A screw drive must be carried on the free ends of two guide shafts. The datum is the screw's axis, on the face toward the drive.

- Shafts: 4 mm h6, parallel to the screw, 13.5 mm above and below it. They arrive from the far side, and their ends are tapped M2.
- Drive: a 23 mm shoulder lies on the datum face. Its spigot, 13.97 mm in diameter and 5.5 mm long, has countersinks for M3 cone points every 60 degrees, 2.75 mm behind the shoulder. The drive must come out without removing the plate.
- The M4 screw turns through the middle, with a nut 8.1 mm across corners.
- Thrust along the screw: 215 N running, 300 N at a stall, both ways.
- A sliding carriage stops against the far face.
- Indoor use, wiped down. 20 pieces a year.

Thrust goes from the drive's shoulder into two shafts, so the plate is a 36 x 12.5 mm strip with a 23 mm disc in its middle, blended with 3 mm radii. It is milled from 6061-T6, 6 mm thick, with outline and bores in one set-up so that screw and shafts stay parallel.

Each shaft enters a 4.03 mm seat, 4 mm deep, and is drawn on to the 2 mm floor by an M2 screw from the drive's side. At a stall each screw carries 150 N: 150/2.07 = 72 MPa.

The spigot sits in a 14 mm through bore, which also lets the nut pass when the drive goes in or out. Two radial M3 threads, 120 degrees apart, lie 3 mm behind the face. The countersinks lie at 2.75 mm, so the cone points pull the shoulder tight as they are driven in, and two screws free the drive.

CAD program (OpenSCAD, mm):

```openscad
// Motor plate. Carries the screw drive on the ends of the two guide shafts; x is up, z = 0 faces the drive.

$fn = 96;
eps = 0.01;

LEAD_IN = 0.3;  // chamfer on bores and shaft ends
PLAY = 0.03;  // running and slip fits
WIDTH = 12.5;
END_H = 36;
GUIDE_D = 4;
GUIDE_Z = 13.5;
GUIDE_SEAT = 4;
HOUSING_D = 23;
SPIGOT_D = 14;
LOCK_ANGLES = [60, -60];  // this plate's two radial screws
LOCK_Z = 3;  // how far behind the face they lie
MOUNT_T = 6;
MOUNT_R = 3;

// A hole from a face toward +z, with a lead-in chamfer.
module hole(d, depth, lead = 0) {
    translate([0, 0, -eps])
        cylinder(d = d, h = depth + eps);
    if (lead > 0)
        translate([0, 0, -eps])
            cylinder(r1 = d / 2 + lead + eps, r2 = d / 2, h = lead + eps);
}

LOCK_THREAD = (HOUSING_D - SPIGOT_D) / 2 + 1;

// The two radial screws. The face lies at z = 0 and the bore runs toward +z.
module lock_holes() {
    for (a = LOCK_ANGLES)
        rotate([0, 0, a])
            translate([HOUSING_D / 2, 0, LOCK_Z])
                rotate([0, -90, 0])
                    hole(3, LOCK_THREAD);
}

module motor_plate_plan() {
    offset(r = -MOUNT_R) offset(delta = MOUNT_R) {
        square([END_H, WIDTH], center = true);
        circle(d = HOUSING_D);
    }
}

difference() {
    linear_extrude(MOUNT_T) motor_plate_plan();
    hole(SPIGOT_D, MOUNT_T + eps, LEAD_IN);
    for (x = [GUIDE_Z, -GUIDE_Z])
        translate([x, 0, MOUNT_T])
            rotate([180, 0, 0]) {
                hole(GUIDE_D + PLAY, GUIDE_SEAT, LEAD_IN);
                hole(2.2, MOUNT_T + eps);
            }
    lock_holes();
}
```
